A cover keeps fingers and cords off the spliced fibres in a small tray. Datum: the tray's centre, at its rim; y to the rear; mm.

- The tray is 158 x 97 over its walls, which are 1.5 thick, with rounded ends. Fingers inside it, at x ±12 to ±27, end 0.2 below the rim.
- Two clips at x ±61, about 3 wide at the axis, have bores of 2.8 at y 49.6, 0.75 above the rim. They open upward through a 1.8 throat. The cover snaps in there and turns.
- A springy catch in front has its barb's underside 1.8 above the rim. The barb reaches in to y -50.1, and its arm stands at y -51.1.
- Open, the cover swings to about 160 degrees and leans on a steel edge behind the tray.
- Only its own weight and a finger load it. Indoors; 10,000 a year.

The cover is a flat ABS plate, 1.5 mm thick, with the tray's own outline, so it rests on the tray's walls.

At each clip two arms reach back and carry a 2.5 mm pin between them. The gap between the arms is 3.4 mm, which clears the clip. The pin has 0.3 mm of play in its bore, and must spread the throat by 0.7 mm to go in or out.

In front, a tongue 2.5 mm wide reaches y -50.8. That puts 0.7 mm of it under the barb and leaves about 0.3 mm to the catch's arm.

Three ribs, 0.6 mm deep, run across the underside at x 0 and ±37.5, clear of the fingers in the tray.

Pins and plate share one middle plane. A simple two-plate mould parts there, through the pins' axis, and needs no slides.

The part in CadQuery (millimetres):

```python
"""Tray lid. As it lies when shut, with z = 0 in its middle plane."""

import cadquery as cq

WALL = 1.5
TRAY_X, TRAY_Y = 79, 46.3
END_R, ENTRY_X, ENTRY_W = 62.5, 77.7, 13
BULGE_Y, BULGE_X, BULGE_ROOT = 48.6, 40, 47.5
HINGE_X = 61
HINGE_Y = 49.6
HINGE_W = 7
PIN_D = 2.5
CLIP = (3.4, 5.4)
TONGUE_W, TONGUE_Y = 2.5, 50.8
LID_RIB, LID_RIB_PITCH = (1, 87, 0.6), 37.5


def tray_plate():
    """Round ends, four corner entries, and sides that bulge."""
    ends = (
        cq.Workplane("XY")
        .slot2D(2 * TRAY_X, 2 * END_R)
        .extrude(WALL / 2, both=True)
        .intersect(cq.Workplane("XY").box(2 * TRAY_X, 2 * TRAY_Y, WALL))
    )
    entries = (
        cq.Workplane("XY")
        .rarray(1, 2 * TRAY_Y - ENTRY_W, 1, 2)
        .box(2 * ENTRY_X, ENTRY_W, WALL)
    )
    right = [(BULGE_X, -BULGE_Y), (BULGE_ROOT, -TRAY_Y), (BULGE_ROOT, TRAY_Y), (BULGE_X, BULGE_Y)]
    bulge = (
        cq.Workplane("XY")
        .polyline(right + [(-x, -y) for x, y in right])
        .close()
        .extrude(WALL / 2, both=True)
    )
    return ends.union(entries).union(bulge)


cheek = (HINGE_W - CLIP[0]) / 2
cheek_x = (HINGE_W - cheek) / 2

tongue = cq.Workplane("XY").center(0, -TONGUE_Y / 2).box(TONGUE_W, TONGUE_Y, WALL)
cheeks = (
    cq.Workplane("XY")
    .pushPoints([(x + dx, 0) for x in (-HINGE_X, HINGE_X) for dx in (-cheek_x, cheek_x)])
    .box(cheek, HINGE_Y, WALL, centered=(True, False, True))
)
pin = (
    cq.Workplane("YZ")
    .center(HINGE_Y, 0)
    .circle(PIN_D / 2)
    .extrude(HINGE_W / 2, both=True)
)
ribs = (
    cq.Workplane("XY", origin=(0, 0, -WALL / 2 - LID_RIB[2]))
    .rarray(LID_RIB_PITCH, 1, 3, 1)
    .box(*LID_RIB, centered=(True, True, False))
)

result = (
    tray_plate()
    .union(tongue)
    .union(cheeks)
    .union(pin.translate((-HINGE_X, 0, 0)))
    .union(pin.translate((HINGE_X, 0, 0)))
    .union(ribs)
)
```
